Guide a vehicle's lifting body on a fixed 60 mm column, using two bought composite bushes, 60 × 65 × 40 mm.

Datum: the machined underside of the body's mounting plate. The plate is 24 mm thick, with a 90 mm bore and four M10 threads on a 110 mm circle, at 45°. Above it a 100 mm hole is free.

The part is also the stop at both ends of travel. At riding height a flat yoke top lies 132 mm below the datum and must meet it after the body has sunk 10 mm. A collar, 80 mm across, has its underside 136 mm above the datum and must meet it after 110 mm of lift.

Side load while driving: 2.5 kN at floor level, up to 482 mm below the datum, and a tilting moment of 1.2 kN·m. Yearly need: 160.

The two stops fix the length: the sleeve runs from 122 mm below the plate to 26 mm above it. I use all 148 mm to set the bushes far apart, 2 mm inside each end, which puts their middles 104 mm from each other.

The side load acts 382 mm below the middle of the lower bush. That bush carries 2.5 × 486/104 = 11.7 kN, and the moment adds 11.5 kN: 23 kN on 60 × 40 mm is 10 MPa, light for a composite bush.

The barrel is 90 mm outside and 65 mm inside. Its 12.5 mm wall makes broad rings at the ends for the stops, and the bushes sit back so that they are never struck.

A flange, 130 × 18 mm, bolts up from below. Spigot, flange face and bore are turned from S355 hollow bar in one chucking, so the bore stands square to the plate.

CAD program (CadQuery, mm):

```python
"""Guide sleeve. The flange's seat is z = 0."""

import cadquery as cq

CLEAR = {3: 3.4, 4: 4.5, 5: 5.5, 6: 6.6, 8: 9, 10: 11, 12: 13.5, 16: 17.5}  # clearance holes, ISO 273 medium
WHEEL_R = 225
LIFT_DOWN = 10
YOKE_H = 130
YOKE_TOP = WHEEL_R + YOKE_H / 2
PAD_Z = 422
PAD_T = 25
PAD_SPOT = 1
PAD_TOP = PAD_Z - PAD_SPOT + PAD_T
SLEEVE_D = 90
SLEEVE_BORE = 65
SLEEVE_FLANGE_D = 130
SLEEVE_FLANGE_T = 18
SLEEVE_PCD = 110
SLEEVE_Z, SLEEVE_TOP = YOKE_TOP + LIFT_DOWN, PAD_TOP + 2

body = cq.Workplane("XY").circle(SLEEVE_D / 2).extrude(SLEEVE_Z - PAD_Z)
flange = cq.Workplane("XY").circle(SLEEVE_FLANGE_D / 2).extrude(-SLEEVE_FLANGE_T)
spigot = cq.Workplane("XY").circle((SLEEVE_D - 0.06) / 2).extrude(SLEEVE_TOP - PAD_Z)

sleeve = (
    body.union(flange)
    .union(spigot)
    .faces(">Z")
    .workplane(origin=(0, 0, 0))
    .hole(SLEEVE_BORE)
)
sleeve = sleeve.faces("<Z or >Z").edges("%CIRCLE").chamfer(1)
sleeve = sleeve.edges(cq.selectors.RadiusNthSelector(-1)).chamfer(1)  # the flange's rims
sleeve = (
    sleeve.copyWorkplane(cq.Workplane("XY"))
    .polarArray(SLEEVE_PCD / 2, 45, 360, 4)
    .hole(CLEAR[10], SLEEVE_FLANGE_T)
)

result = sleeve
```
